Sugar is blown up through a spinning hollow shaft into a hot cup, by way of a pipe that stands still. Design that pipe. Heights are from the head's mounting plate.

- Shaft: bore 10 mm from -34 to +109, then a bush of 8.2 mm bore up to +119, where the shaft ends inside the cup. It turns at 4,000 rpm.
- A cone that spreads the sugar has its tip at +124.
- A fixed bracket holds the pipe in an 8.1 mm hole, from -48 to -46.
- Below the bracket, a push-in fitting for 8 mm tube takes 14 mm of the pipe's end.
- It carries 35 L/min of air with sugar, and rinse water between servings.
- The cup runs at 190 °C, and at most 220 °C.
- Food contact; 200 a year.

The bush, bracket and fitting all call for 8 mm outside, so this is a length of 304 stainless tube, sawn and deburred. It stands the heat, the rinse and the sugar.

The bore is 6 mm. 35 L/min through 28 mm² moves at 21 m/s, to carry the grains upward, and the 1 mm wall is enough to weld to the bracket.

It runs from -68 to +120, 188 mm in all. The top stands 1 mm above the shaft's end, so sugar leaves above the bush's gap, and 4 mm below the cone's tip. The foot stands 20 mm below the bracket: 14 for the fitting and 6 clear above it.

In the shaft there is 1 mm of air all round, so only the bush touches the pipe.

The part in OpenSCAD (millimetres):

```openscad
// Sugar pipe.

$fn = 96;

CUP_Z = 108;
PIPE_ARM = -46;
PIPE_FOOT = PIPE_ARM - 22;
DAM_TOP = CUP_Z + 11;
PIPE_TOP = DAM_TOP + 1;

outer_diameter = 8;
bore_diameter = 6;
eps = 0.01;

module pipe() {
    translate([0, 0, PIPE_FOOT])
        difference() {
            cylinder(d = outer_diameter, h = PIPE_TOP - PIPE_FOOT);
            translate([0, 0, -eps])
                cylinder(d = bore_diameter, h = PIPE_TOP - PIPE_FOOT + 2 * eps);
        }
}

pipe();
```
